Needed: 100 a year, five for each prosthetic child's hand. Every pin holds the end of one finger's nylon line, and a screw draws it back to tighten that line.

- It slides in a bore 4.4 mm square and 17.2 mm deep, open in front. Depths below are from the bore's floor.
- At the start the pin's rear end is at 6 mm; it must be able to travel back to the floor.
- A 2.2 mm thread-forming screw comes through the floor along the bore's axis. Its tip stays at 11 mm.
- The 0.6 mm line is tied to the front end, which must stand clear of the bore at the start. At full travel the tied loop may have to enter the bore.
- Pull: 22 N, steady, along the bore.
- Worn indoors, wiped clean.

A square bar cannot turn with its screw, so the shank is 4 mm square in the 4.4 mm bore. The pin is 15.2 mm long and stands 4 mm out of the bore at the start, enough to tie the line.

An upright 2 mm eye takes the line. Around it the bar is thinned to 3 mm: with the line above and below, 3 + 2 × 0.6 = 4.2 mm still enters the bore. The eye's two sides leave 2 × 1 × 3 = 6 mm², so 22 N gives 3.7 MPa.

The pilot for the screw is 1.85 mm and runs from the rear end into the eye. At the start 5 mm of thread holds. At full travel 11 mm is in the pin, and the tip stops 1 mm short of the eye, clear of the line.

It is printed solid in PLA, lying down, so the line pulls along the layers. A 0.3 mm chamfer leads the rear end into the bore.

CAD program (CadQuery, mm):

```python
"""Tensioner pin. The origin is the middle of its rear end, 6 mm in front of the bore's floor at the start; x runs to the front, z up."""

import cadquery as cq

LEAD_IN = 0.3
PILOT_D = 1.85
BLOCK_L = 19.6
BLOCK_WALL, TAKE_UP = 2.4, 6                               # creep and bedding knots lengthen a line by 3 to 5
TENSION_A, TENSION_OUT, EYE, EYE_D = 4, 4, 2.2, 2
TENSION_L = BLOCK_L + TENSION_OUT - BLOCK_WALL - TAKE_UP
EYE_T = 3                                                  # thinner than the shank, so that the line's loop can enter the block

shank = TENSION_L - TENSION_OUT
upper = [(TENSION_L, EYE_T / 2), (shank, EYE_T / 2), (shank - 1, TENSION_A / 2), (0, TENSION_A / 2)]
lower = [(x, -z) for x, z in reversed(upper)]

pin = (
    cq.Workplane("XZ")
    .polyline(upper + lower)
    .close()
    .extrude(TENSION_A / 2, both=True)
    .faces("<X")
    .edges()
    .chamfer(LEAD_IN)
)
eye = cq.Workplane("XY", origin=(TENSION_L - EYE, 0, 0)).circle(EYE_D / 2).extrude(TENSION_A / 2, both=True)
pilot = cq.Workplane("YZ").circle(PILOT_D / 2).extrude(TENSION_L - EYE)

result = pin.cut(eye).cut(pilot)
```
